All supplies enter a robot's base through one opening at its rear, which this piece closes. Widths are from the opening's centre line, heights from the foot.
1. The opening is 135 mm wide, from height 35 to 172. Four M6 threads lie at ±77, at heights 40 and 168.
2. It carries a size 16 B socket: insert 81 × 34, flange 113 × 43, M4 screws on 103 × 32. The mating plug grows to 52 mm high.
3. It carries a battery box: body 58 square, flange 84 × 64, M4 screws on 72 × 52. Cells are changed with the plug in place.
4. It carries an M16 air fitting, 20 mm across flats.
5. Behind the socket, a 38 mm cable bundle runs straight in. A bar 15 mm thick, with two M5 threads 64 mm apart, lies against the bundle and holds its clamp.
6. Dusty, oily air; 3,000 a year.

Everything here is a flat pattern of holes, so I laser cut it from 4 mm S235, tap it and paint it. Four millimetres is enough to take the M4 threads directly, with no loose nuts behind them.

The sheet is 172 × 151 mm and overlaps the opening on every side. The socket goes at the top, centred at (-25, 126), because it is the widest item. The battery box sits below it at (27, 67). Its flange ends at height 99 and the plug's lowest edge is at 100, so the lid comes off past a connected plug. The air fitting takes the free corner at (-42, 62), with 15 mm between its hexagon and the battery flange.

The bar's two holes lie 26.5 mm above the socket's centre. That is half the bundle plus half the bar, so the clamped bundle meets the socket without a bend.

The model, in CadQuery:

```python
"""Connector panel."""

import cadquery as cq

CLEAR = {3: 3.4, 4: 4.5, 5: 5.5, 6: 6.6, 8: 9, 10: 11, 12: 13.5, 16: 18}


def moved(places, by):
    return [(u + by[0], v + by[1]) for u, v in places]


def grid(us, vs):
    return [(u, v) for u in us for v in vs]


def oblong(u0, v0, u1, v1, r, at=(0, 0)):
    """A plate on z = 0, as thick as the panel, with rounded corners."""
    return (
        cq.Workplane("XY")
        .center(at[0] + (u0 + u1) / 2, at[1] + (v0 + v1) / 2)
        .rect(u1 - u0, v1 - v0)
        .extrude(PANEL_T)
        .edges("|Z")
        .fillet(r)
    )


PANEL_T = 4
GLAND_THREAD = 16
HARNESS_D = 38
SOCKET_AT = (-25, 126)
SOCKET_SCREWS = grid((-51.5, 51.5), (-16, 16))
BATTERY_AT = (27, 67)
BATTERY_SCREWS = grid((-36, 36), (-26, 26))
SCREW_THREAD = 4
PANEL_SCREWS = grid((-77, 77), (40, 168))
AIR_INLET_AT = (-42, 62)
BAR_T = 15
BAR_SCREWS = [(-32, 0), (32, 0)]
BAR_AT = (SOCKET_AT[0], SOCKET_AT[1] + (HARNESS_D + BAR_T) / 2)

socket_window = oblong(-41, -17.5, 41, 17.5, 4.5, SOCKET_AT)
battery_window = oblong(-29.5, -29.5, 29.5, 29.5, 10, BATTERY_AT)

result = (
    oblong(-86, 26, 86, 177, 6)
    .cut(socket_window)
    .cut(battery_window)
    .faces(">Z")
    .workplane(origin=(0, 0, PANEL_T))
    .pushPoints(PANEL_SCREWS)
    .hole(CLEAR[6])
    .pushPoints(moved(BAR_SCREWS, BAR_AT))
    .hole(CLEAR[5])
    .pushPoints([AIR_INLET_AT])
    .hole(GLAND_THREAD + 0.5)
    .pushPoints(moved(SOCKET_SCREWS, SOCKET_AT) + moved(BATTERY_SCREWS, BATTERY_AT))
    .hole(SCREW_THREAD)
)
```
